Rinse water, 7 L/min, leaves a spinning chamber's bowl through this stub and enters a soft hose of 35 mm bore, held by a 9 mm clamp. The 316L bowl is 300 outside with a 2 mm wall and a 10 mm outer radius at its back corner, and its axis falls 10 degrees to the rear; a 31 mm hole, parallel to the axis and 143 below it, cuts the corner from 30 in front of the bowl's back. The water needs up to 23 mm of depth and must stay under a 268 mm rotor that ends 16 in front of the back; deionized water and hydrogen peroxide pass, welds must leave no crevice, and 300 a year are wanted.

To drain below the rotor, the stub cannot start at the bowl's back; it must also run forward under the belly as a trough.

It is 316L bar of 35 mm, bored blind to 31. That fits the hose, matches the bowl's 2 mm wall for welding and leaves a 2 mm closed front end. The blank is 64 long: 32 under the bowl and 32 behind it, where the hose and its clamp sit. An end mill and a ball mill then cope it to the bowl's wall and rounded corner.

At the bowl's back the floor is 158.5 below the axis. Against the rotor's rim that is (158.5 − 134) × cos 10° + 16 × sin 10° = 27 mm lower, 4 more than the flow needs.

The model, in FreeCAD:

```python
"""Drain stub. Its floor leaves the bowl 27 below the rotor's rim; 7 L/min need 23 at most.

The origin is on the stub's axis, 196 in front of the bowl's back; z points to the front, and the bowl's axis lies at y = 143."""

import FreeCAD as App
import Part
from FreeCAD import Vector

BOWL_D = 300
BOWL_T = 2
BOWL_BACK = -196
BOWL_R = 10
DRAIN_Y, DRAIN_D, DRAIN_BORE, DRAIN_FRONT, DRAIN_END = -143, 35, 31, -166, -228  # the stub runs on under the bowl's belly as a trough

stub = Part.makeCylinder(DRAIN_D / 2, DRAIN_FRONT + BOWL_T - DRAIN_END, Vector(0, 0, DRAIN_END))
bore = Part.makeCylinder(DRAIN_BORE / 2, DRAIN_FRONT - DRAIN_END, Vector(0, 0, DRAIN_END))
stub = stub.cut(bore)

belly = Part.makeCylinder(BOWL_D / 2, -BOWL_BACK, Vector(0, -DRAIN_Y, BOWL_BACK))
corner = [e for e in belly.Edges if abs(e.CenterOfMass.z - BOWL_BACK) < 0.01]
belly = belly.makeFillet(BOWL_R, corner)
stub = stub.cut(belly)  # coped to the bowl's corner

result = stub
Part.show(result)
```
